Two side plates form the wrist of a small robot arm, with a tool servo between them. This is the right one; the left one also takes the rod that keeps the wrist level. Positions are from the wrist pivot: x ahead, y up.

- Pivot: an M3 screw through a flanged ball bearing, 3 x 8 x 3 mm, flange 9.2 across and 0.6 thick. The forearm lies on the inner side, 1 mm away.
- Two spacers between the plates, at (15, -5.6) and (44, -5.6), each held by an M3 screw with a 7 mm washer on the outer face.
- Tool, load and servo weigh 3.3 N together and hang at x 24.
- 1,000 a year, indoors.

A pivot and two screws in one plane call for a flat plate. I rout it from 3 mm PVC sheet, which is also the bearing's width, so the bearing ends flush on both faces.

It is pressed in from the inner side, and its flange is sunk 0.6 mm. The flange keeps it from working out through the plate, and nothing stands into the 1 mm gap to the forearm. The eye has a radius of 8 mm and leaves 3.3 mm round the sunk flange.

From there the plate runs forward under the pivot to a nose of 4.7 mm radius, which carries the front washer with 1.2 mm to spare. Between the spacers it narrows to 6.8 mm. The front spacer takes about 1 N, 16 mm ahead of that place: 16 N mm / 23 mm³ = 0.7 MPa, even if this plate carried it alone.

The part in CadQuery (millimetres):

```python
"""Right wrist plate, about the wrist pivot.

y is up, but x runs backward: what lies ahead of the pivot has a negative x.
The outer face is at z = 0, the inner one at z = 3.
"""

from math import cos, radians, sin
import cadquery as cq

TOOL_REACH = 24  # tool's axis ahead of the wrist pivot
THIN = 3
INSIDE_R = 1.6  # inside corners, for a 3 mm cutter
LEAD_IN = 0.3
PRESS = 0.08  # bearing seats are this much under size: 1% of strain in the smallest
M3_PIVOT = 3.1
PIVOT_BEARING = (3, 8, 3)  # MF83ZZ: bore, outside, width
RIM, RIM_PLAY = 0.6, 0.1  # the bearing's flange, as high as it is wide, lies sunk in the plate; and the play round it
MICRO_OFFSET = 5.5
WRIST_R, WRIST_NOSE_R, WRIST_FLOOR = 8, 4.7, -11.3
WRIST_PITCH, WRIST_STANDOFF_Z = 29, -5.6
WRIST_MIDDLE = -TOOL_REACH - MICRO_OFFSET
WRIST_STANDOFFS = [(WRIST_MIDDLE + s * WRIST_PITCH / 2, WRIST_STANDOFF_Z) for s in (-1, 1)]


def polar(radius, angle, centre=(0, 0)):
    return (centre[0] + radius * cos(radians(angle)), centre[1] + radius * sin(radians(angle)))


def upright(x, y):
    """Selects the plate's upright edge at a corner of its outline."""
    return cq.selectors.NearestToPointSelector((x, y, THIN / 2))


def seat(bearing):
    return bearing[1] - PRESS


def rim_pocket(bearing):
    return bearing[1] + 2 * (RIM + RIM_PLAY)


def make_right_wrist_plate():
    nose = WRIST_STANDOFFS[0]
    brow, chin = polar(WRIST_NOSE_R, 45, nose), polar(WRIST_NOSE_R, 225, nose)
    nape, heel = polar(WRIST_R, 150), polar(WRIST_R, -78)
    belly, throat = (-15, WRIST_FLOOR), (-44.5, WRIST_FLOOR)
    plate = (
        cq.Workplane("XY")
        .moveTo(*nape)
        .threePointArc((WRIST_R, 0), heel)
        .lineTo(*belly)
        .lineTo(*throat)
        .lineTo(*chin)
        .threePointArc(polar(WRIST_NOSE_R, 135, nose), brow)
        .threePointArc((-28, -4.5), nape)
        .close()
        .extrude(THIN)
    )
    plate = plate.edges("|Z").edges(upright(*belly)).fillet(20)
    plate = plate.edges("|Z").edges(upright(*throat)).fillet(5)
    plate = plate.edges("|Z").edges(upright(*brow) + upright(*nape)).fillet(INSIDE_R)

    # Seat for a flanged bearing that is pressed in flush with the inner face
    plate = plate.faces(">Z").workplane(origin=(0, 0, 0)).hole(rim_pocket(PIVOT_BEARING), RIM)
    plate = (
        plate.faces(">Z")
        .workplane(offset=-RIM, origin=(0, 0, 0))
        .cskHole(seat(PIVOT_BEARING), seat(PIVOT_BEARING) + 2 * LEAD_IN, 90)
    )
    return plate.faces(">Z").workplane(origin=(0, 0, 0)).pushPoints(WRIST_STANDOFFS).hole(M3_PIVOT)


result = make_right_wrist_plate()
```
